A person on the floor moves our trolley by pulling a hand chain over this wheel. Distances are from the chain's middle plane, outwards positive, in mm.

The chain is DIN 766, 5 x 18.5: wire 5, links 17 wide. It must not slip, and we want the longest lever that fits. Two 10 mm rods stand 76 either side of the axis to keep the chain in; the gap to them must be less than the wire.

The shaft's seat is 15 across, from a shoulder at −27 to 8.5. It carries a 5 x 5 x 32 key, 2 proud. A 21 mm washer and a nut clamp the wheel, so it must reach 9. Keep the rest within 13 either side of the plane, apart from the hub.

A hard pull is 400 N. Indoors, 1,500 a year.

Each pocket takes one flat link and the upright one after it, 37 mm of chain. Eleven pockets would put the upright links 73 mm from the axis, into the rods at 71. Ten fit, and the rim is 138 mm across, 2 mm from the rods.

Cast iron in a sand mould with a ring core forms the pockets without machining. They are 18 mm wide and 31 long, and their ends lean back 40° so that links swing in and out. A 6.5 mm groove takes the upright links.

The rim is 25 mm wide. That leaves 3.5 mm beside the pockets and under 3 at the mouth, thin for sand casting, so the first castings need checking.

A 9 mm web joins the rim to a 32 mm hub, which runs from −27 to 9 and narrows to 24 under the washer. In a hard pull the key presses on the hub with 59 MPa.

The part in CadQuery (millimetres):

```python
"""Chain wheel."""

from math import radians, tan
import cadquery as cq

CHAIN_WIRE, CHAIN_W = 5, 17
RIM_D, DISH_D, STEP_D, STEP_DEPTH, WEB_D, WEB_T = 138, 110, 98, 2, 90, 9
RIM_W = 25
HUB_D, BOSS_D, HUB_Z1 = 32, 24, 9
HUB_BORE = 15
HUB_Z0 = -27
CAST_R, LINK_R, LIP_R, DRAFT = 3, 2, 1.5, 1
POCKETS, POCKET_R, POCKET_L, POCKET_W = 10, 55.5, 31, CHAIN_W + 1
POCKET_FLARE = 40  # degrees; the pockets' ends lean back above the middle of the wire, so that links swing in and out
GROOVE_R, GROOVE_W, RIB_R, MOUTH_W = 49.5, 6.5, 62, 21
HUB_L = HUB_Z1 - HUB_Z0
KEY_W = 5
KEYWAY = 2.3
BREAK = 0.5


def chain_wheel_disc():
    """Hub with its conical boss, stepped dish and solid rim."""
    step = RIM_W / 2 - STEP_DEPTH
    side = [(HUB_D / 2 + DRAFT, WEB_T / 2), (WEB_D / 2, WEB_T / 2), (STEP_D / 2, step), (DISH_D / 2 - STEP_DEPTH, step),
            (DISH_D / 2, RIM_W / 2), (RIM_D / 2, RIM_W / 2)]
    points = [(0, HUB_Z0), (HUB_D / 2, HUB_Z0), *[(r, -z) for r, z in side], *side[::-1], (BOSS_D / 2, HUB_Z1), (0, HUB_Z1)]
    cast_corners = cq.selectors.BoxSelector((HUB_D / 2 + DRAFT / 2, -RIM_W, -1), (DISH_D / 2 + 1, RIM_W, 1))
    outline = (
        cq.Sketch()
        .polygon(points + points[:1])
        .vertices(cast_corners).fillet(CAST_R)
        .reset()
        .vertices(">X").fillet(LIP_R)
        .reset()
    )
    return cq.Workplane("XZ").placeSketch(outline).revolve(360, (0, 0, 0), (0, 1, 0))


def chain_track():
    """The room that the chain takes: a groove for the upright links and a pocket for each flat one."""
    waist, mouth = POCKET_R + CHAIN_WIRE / 2, RIM_D / 2
    flare = (mouth - waist) * tan(radians(POCKET_FLARE))
    pocket = (
        cq.Workplane("YZ", origin=(POCKET_R, 0, 0))
        .slot2D(POCKET_L, POCKET_W)
        .workplane(offset=waist - POCKET_R)
        .slot2D(POCKET_L, POCKET_W)
        .workplane(offset=mouth - waist)
        .slot2D(POCKET_L + 2 * flare, POCKET_W)
        .loft(ruled=True)
        .faces("<X").edges().fillet(LINK_R)
    )

    side = [(GROOVE_R, GROOVE_W / 2), (RIB_R, GROOVE_W / 2), (RIM_D / 2 + 1, MOUTH_W / 2)]
    points = [(r, -z) for r, z in side] + side[::-1]
    outline = cq.Sketch().polygon(points + points[:1]).vertices("<X").fillet(LINK_R).reset()
    track = cq.Workplane("XZ").placeSketch(outline).revolve(360, (0, 0, 0), (0, 1, 0))
    for i in range(POCKETS):
        track = track.union(pocket.rotate((0, 0, 0), (0, 0, 1), i * 360 / POCKETS))
    return track


hub_end = cq.Workplane("XY", origin=(0, 0, HUB_Z0))

wheel = (
    chain_wheel_disc()
    .cut(chain_track())
    .cut(hub_end.circle(HUB_BORE / 2).extrude(HUB_L))
    .faces("<Z").edges(cq.selectors.RadiusNthSelector(0)).chamfer(BREAK)
    .cut(hub_end.box(HUB_BORE / 2 + KEYWAY, KEY_W, HUB_L, centered=(False, True, False)))
)

result = wheel
```
